Two wrist motors on each robot drive toothed belts, and each motor must shift sideways on its mounting plate: 6 mm inward to slip the belt on, 2 mm outward to tension it. I need the piece between motor and plate, 800 a year.

Datum is the motor's axis at its working place, +u outward. The motor weighs 4.1 kg and is 78 mm square. Its 70 mm pilot stands 3 mm proud, with a shaft shoulder 5.5 mm high inside it. Four M5 screws on a 90 mm circle, at 45 degrees, come from the motor's side and reach 5 mm past its flange. The plate has M6 threads at u 17, v ±47. Another motor's square mount lies 41 mm above the axis and covers everything inward of u −21.

The motor's own front sets the thickness. Its pilot is 3 mm high and the shaft's shoulder 5.5 mm, so 6 mm of plate swallows both and leaves a flat back that can slide. Six millimetres also gives the M5 screws their 5 mm of thread, tapped directly into the steel.

S235 is laser-cut, then tapped. A 70.2 mm hole centres the pilot. Two slots, 6.6 mm wide, let the slide travel 8 mm along u: from the working place, 6 mm inward and 2 mm outward.

The slots sit in ears that reach v ±55, and these begin only at u 5. Further inward the plate is 80 mm high, so it passes 1 mm below the neighbouring mount. Even pushed fully inward, the ears stay clear of it. The outline is symmetric about u, so the same piece, given half a turn, fits the opposite side.

The model, in FreeCAD:

```python
"""Motor slide."""

import math
import FreeCAD as App
import Part
from FreeCAD import Vector


def polar(r, angle):
    return r * math.cos(math.radians(angle)), r * math.sin(math.radians(angle))


def ring(d, count, start=None):
    """Places on a pitch circle; they straddle the x axis unless start is given."""
    return [polar(d / 2, (180 / count if start is None else start) + 360 * k / count) for k in range(count)]


MOTOR_PILOT, MOTOR_CIRCLE, MOTOR_SCREW = 70, 90, 5
SLIDE_HALF, SLIDE_T, SLIDE_TRAVEL = [(-42, 40), (5, 40), (5, 55), (30, 55), (42, 36)], 6, (6, 2)
SLIDE_BOLT_SPOTS, SLIDE_BOLT_HOLE = [(17, 47), (17, -47)], 6.6


def outline(points):
    corners = [Vector(x, y, 0) for x, y in points]
    return Part.Face(Part.makePolygon(corners + corners[:1]))


def slot(x, y, length, r):
    """From the point (x, y) along x."""
    a, b = Vector(x, y - r, 0), Vector(x + length, y - r, 0)
    c, d = Vector(x + length, y + r, 0), Vector(x, y + r, 0)
    return Part.Face(Part.Wire([
        Part.LineSegment(a, b).toShape(),
        Part.Arc(b, Vector(x + length + r, y, 0), c).toShape(),
        Part.LineSegment(c, d).toShape(),
        Part.Arc(d, Vector(x - r, y, 0), a).toShape(),
    ]))


up = Vector(0, 0, SLIDE_T)
slide = outline([*((u, -v) for u, v in SLIDE_HALF), *SLIDE_HALF[::-1]]).extrude(up)
slide = slide.makeFillet(5, [e for e in slide.Edges if e.BoundBox.ZLength > SLIDE_T / 2])

cuts = [Part.makeCylinder((MOTOR_PILOT + 0.2) / 2, SLIDE_T)]
for u, v in SLIDE_BOLT_SPOTS:
    cuts.append(slot(u - SLIDE_TRAVEL[1], v, sum(SLIDE_TRAVEL), SLIDE_BOLT_HOLE / 2).extrude(up))
for u, v in ring(MOTOR_CIRCLE, 4):
    cuts.append(Part.makeCylinder(MOTOR_SCREW / 2, SLIDE_T, Vector(u, v, 0)))

result = slide.cut(cuts)
Part.show(result)
```
